In a robot joint, this case holds the fixed parts of a strain wave gear: the outer ring of the output bearing and the toothed ring, which passes up to 92 N m into a housing. Measured inward from the gear's output face, the bearing (Ø80) lies at 8 to 21 mm and the toothed ring (Ø70, twelve M3 on Ø62) at 44.8 to 52.3; the housing offers a Ø78 bore with its face at 25 and eight M4 on Ø88, a bearing clamp ring with a Ø80 spigot comes from the front, and a rear lid with a Ø52 pilot, an O-ring and six M3 on Ø66 closes at 57.3. The gear's oval cam, 49.3 long, has to enter last from the rear, the room is filled with grease through a 4 mm nipple and an M3 outlet at 41.8 (one of the robot's two housings surrounds them there and has 8 mm access holes 30° apart, the nipple's midway between two M4 screws), and 1,200 cases are needed a year.

Bearing and toothed ring must share one axis, so I turn the case from C45 with diameters that fall toward the back: 80, 70, 58, 52. Both seats can then be bored from the front in one chucking.

The toothed ring bears on a back wall 5 mm thick. Its twelve M3 screws are tapped there, and the six lid screws stand between them on a slightly larger circle. The wall is open to Ø52, which lets the 49.3 mm cam through with 1.35 mm a side. A step at the mouth seats the O-ring. All eighteen tapped holes go through the wall outside that ring, so their screws go in with thread locker, which keeps the grease from creeping out along the threads.

The Ø98 flange is 18 mm deep, since it surrounds the bearing; the M4 screws run through it into the housing. Behind it the body is Ø77.97, an easy fit in the Ø78 bore, with about 3.7 mm of wall round the gear. Nipple and outlet sit 30° apart in that wall. The steel is blackened against rust.

CAD program (CadQuery, mm):

```python
"""Gear case 20."""

import cadquery as cq

CLEAR = {4: 4.5}
EASY = -0.03

# size 20
od, w, pcd, n, screw, cup = 70, 7.5, 62, 12, 3, 21.3
bearing_od, bearing_w, bearing_z = 80, 13, 8
flange, seat_z, body = 98, 25, 78
bolt, bolt_pcd, bolt_n = 4, 88, 8

bearing_end = bearing_z + bearing_w
retainer_z = bearing_end + 2
boss_z = retainer_z + 0.5
spline_z = boss_z + cup
floor_z = spline_z + w
input_z = floor_z + 0.7
wall_z = floor_z + 5
port_z = spline_z - 3

NIPPLE_D = 4
O_RING = 1.5
OUTLET, OUTLET_TURN = 3, -30  # its plug comes out for greasing, so that the old grease leaves there and no seal is pressed
back_bore, back_screw, back_pcd, back_n = 52, 3, 66, 6  # the waist's motor flange and the shoulder's lid; the oval cam, 49.3 long, passes the bore
edge = 0.4


def gear_case():
    """Open at the back: the cam goes in last, into a flexspline that already lies in its ring gear."""
    start = bearing_z - 1
    rim_z = wall_z - 0.8 * O_RING
    flange_r, body_r = flange / 2, (body + EASY) / 2
    bearing_r, clear_r, ring_r = bearing_od / 2, (od + 0.6) / 2, od / 2
    input_r, back_r = (pcd - screw - 1) / 2, back_bore / 2
    rim_r = back_r + 1.25 * O_RING

    # (r, z) along the outside, with a lead-in on every outer corner
    outside = [
        (flange_r - edge, start), (flange_r, start + edge),
        (flange_r, seat_z - edge), (flange_r - edge, seat_z),
        (body_r, seat_z), (body_r, wall_z - edge), (body_r - edge, wall_z),
    ]
    # and along the bore
    inside = [
        (bearing_r + edge, start), (bearing_r, start + edge), (bearing_r, bearing_end),
        (clear_r + edge, bearing_end), (clear_r, bearing_end + edge), (clear_r, spline_z + 1),
        (ring_r, spline_z + 1), (ring_r, floor_z),
        (input_r + 0.25, floor_z), (input_r, floor_z + 0.25), (input_r, input_z),
        (back_r + edge, input_z), (back_r, input_z + edge),
        (back_r, rim_z - edge), (back_r + edge, rim_z),
        (rim_r, rim_z), (rim_r, wall_z - edge), (rim_r + edge, wall_z),
    ]
    case = (
        cq.Workplane("XZ")
        .polyline(outside + inside[::-1])
        .close()
        .revolve(360, (0, 0), (0, 1))
    )

    # mounting screws
    mounting = (
        cq.Workplane("XY", origin=(0, 0, start))
        .polarArray(bolt_pcd / 2, 22.5, 360, bolt_n)
        .circle(CLEAR[bolt] / 2)
        .extrude(seat_z - start)
    )

    # grease port
    r, mouth, end = NIPPLE_D / 2, body / 2, od / 2 - 0.5
    port = (
        cq.Workplane("XZ", origin=(0, 0, port_z))
        .polyline([(end, 0), (mouth, 0), (mouth, r + 0.3), (mouth - 0.3, r), (end, r)])
        .close()
        .revolve(360, (0, 0), (1, 0))
    )

    # grease outlet, beside the nipple
    outlet = (
        cq.Workplane("YZ", origin=(od / 2, 0, port_z))
        .circle(OUTLET / 2)
        .extrude((body - od) / 2)
        .rotate((0, 0, 0), (0, 0, 1), OUTLET_TURN)
    )

    # ring gear screws
    ring_screws = (
        cq.Workplane("XY", origin=(0, 0, floor_z))
        .polarArray(pcd / 2, 180 / n, 360, n)
        .circle(screw / 2)
        .extrude(wall_z - floor_z)
    )

    # lid screws
    lid_screws = (
        cq.Workplane("XY", origin=(0, 0, floor_z))
        .polarArray(back_pcd / 2, 0, 360, back_n)
        .circle(back_screw / 2)
        .extrude(wall_z - floor_z)
    )

    return case.cut(mounting).cut(port).cut(outlet).cut(ring_screws).cut(lid_screws)


result = gear_case()
```
